- Draws two brake shoes together on the spindle of a dividing head, to hold it still during a cut.
- Depths are from the side face of the body.
- Body: 25 mm bore, 42 mm deep, then 20 mm for the shoes.
- Inner shoe: M10 thread, from 73 to 93 mm deep. It cannot turn.
- Outer shoe: 10.5 mm hole, from 41 to 61 mm.
- Thrust ball bearing, 10 x 24 x 9 mm, against the outer shoe, from 32 to 41 mm. The screw must press on its outer face.
- Lever: 10 mm bore with a 3 mm cross pin, 23 mm outside the side face; its flat hub begins at 16 mm.
- Effort: 100 N by hand, 78 mm from the axis.
- Oil and coolant; used at every cut.
- 400 a year.

The hand gives 100 x 0.078 = 7.8 Nm. With the ball bearing under the collar, nearly all of it reaches the thread. At a thread friction of 0.12 the pull is about 7.8/(0.0045 x 0.19) = 9 kN. On the 58 mm² section of an M10 thread that is 155 MPa, low enough for free-cutting steel, which turns quickly from bar.

The stem is 10 mm thick and passes through bearing and outer shoe. Its last 24 mm are threaded, and 16 mm of them engage the inner shoe.

The collar, 24.96 mm in diameter and 31 mm long, fills the body's bore. Its inner shoulder presses on the bearing, and its length keeps the screw straight when the lever is pushed sideways.

Outside, a 20 mm neck carries the lever's hub at the required distance. The end is 9.98 mm in diameter, with a 3 mm cross hole. The pin there sees 7.8/0.010 = 780 N on each side.

CAD program (CadQuery, mm):

```python
"""Lock screw."""

import cadquery as cq

RUN = 0.04
SLIP = 0.02
LEAD_IN = 0.5
HALF = 67
LOCK_THREAD = 10
LOCK_TIP = -89
SHOE_D = 20
SHOE_TO = 26
LOCK_BEARING_H = 9
LOCK_BORE = 25
LEVER_BORE = 10
LEVER_FLAT = 7
LOCK_LEVER_OUT = 23


def cylinder(d, start, end):
    return cq.Workplane("XY", origin=(0, 0, start)).circle(d / 2).extrude(end - start)


thread_end = SHOE_TO + LOCK_BEARING_H - HALF
lever_start = LOCK_LEVER_OUT - LEVER_FLAT

screw = (
    cylinder(LOCK_THREAD, LOCK_TIP, thread_end).faces("<Z").chamfer(1)
    .union(cylinder(LOCK_BORE - RUN, thread_end, -1).edges("%CIRCLE").chamfer(LEAD_IN))
    .union(cylinder(SHOE_D, -1, lever_start).faces(">Z").chamfer(LEAD_IN))
    .union(cylinder(LEVER_BORE - SLIP, lever_start, LOCK_LEVER_OUT + LEVER_FLAT).faces(">Z").chamfer(0.5))
    .cut(cq.Workplane("XZ", origin=(0, 0, LOCK_LEVER_OUT)).circle(1.5).extrude(LEVER_BORE, both=True))
)

result = screw
```
